A servo motor's front bearing, a 6205 with a 52 mm outside diameter, must be clamped endwise in its flange so that it locates the shaft. The bearing's outer ring stands 0.2 mm proud of a flange hub 68 mm across, which has four M3 threads on a 60 mm circle; the ring's face runs inward to 44.3 mm diameter, and a 31 mm shaft collar turns inside it. Fitters push hubs onto the shaft with up to 500 N, which this part must take, and 3,000 are needed a year inside the closed motor.

A flat ring is enough here, because the bearing stands proud of the hub and the screws pull the plate onto it. At 3,000 a year I laser-cut it from 2 mm S355 and zinc-plate it; a stamping die wouldn't pay.

The outside matches the 68 mm hub. The 46 mm bore leaves a band 3 mm wide on the bearing's outer ring and stays well clear of the turning collar.

The four 3.4 mm holes sit on the 60 mm circle, with 2.3 mm of steel outside them and 2.3 mm between them and the bearing's edge.

At 500 N each screw carries 125 N, about 5.5 mm from the middle of the band. Even if only a 10 mm wide strip at each screw worked, less its 3.4 mm hole, bending would be 125 × 5.5 / 4.4 = 156 MPa, under half of the steel's 355 MPa.

CAD program (FreeCAD, mm):

```python
"""Bearing retainer."""

import math
import FreeCAD as App
import Part
from FreeCAD import Vector

HUB_D = 68
RETAINER_T, RETAINER_BORE, RETAINER_CIRCLE = 2, 46, 60
THREADS = {3: (0.5, 2.5, 3.4), 4: (0.7, 3.3, 4.5), 6: (1, 5, 6.6)}


def polar(radius, angle):
    return (radius * math.cos(math.radians(angle)), radius * math.sin(math.radians(angle)))


RETAINER_SCREWS = [polar(RETAINER_CIRCLE / 2, 45 + 90 * k) for k in range(4)]

retainer = Part.makeCylinder(HUB_D / 2, RETAINER_T)
holes = [Part.makeCylinder(RETAINER_BORE / 2, RETAINER_T)]
for x, y in RETAINER_SCREWS:
    holes.append(Part.makeCylinder(THREADS[3][2] / 2, RETAINER_T, Vector(x, y, 0)))
retainer = retainer.cut(holes)

result = retainer
Part.show(result)
```
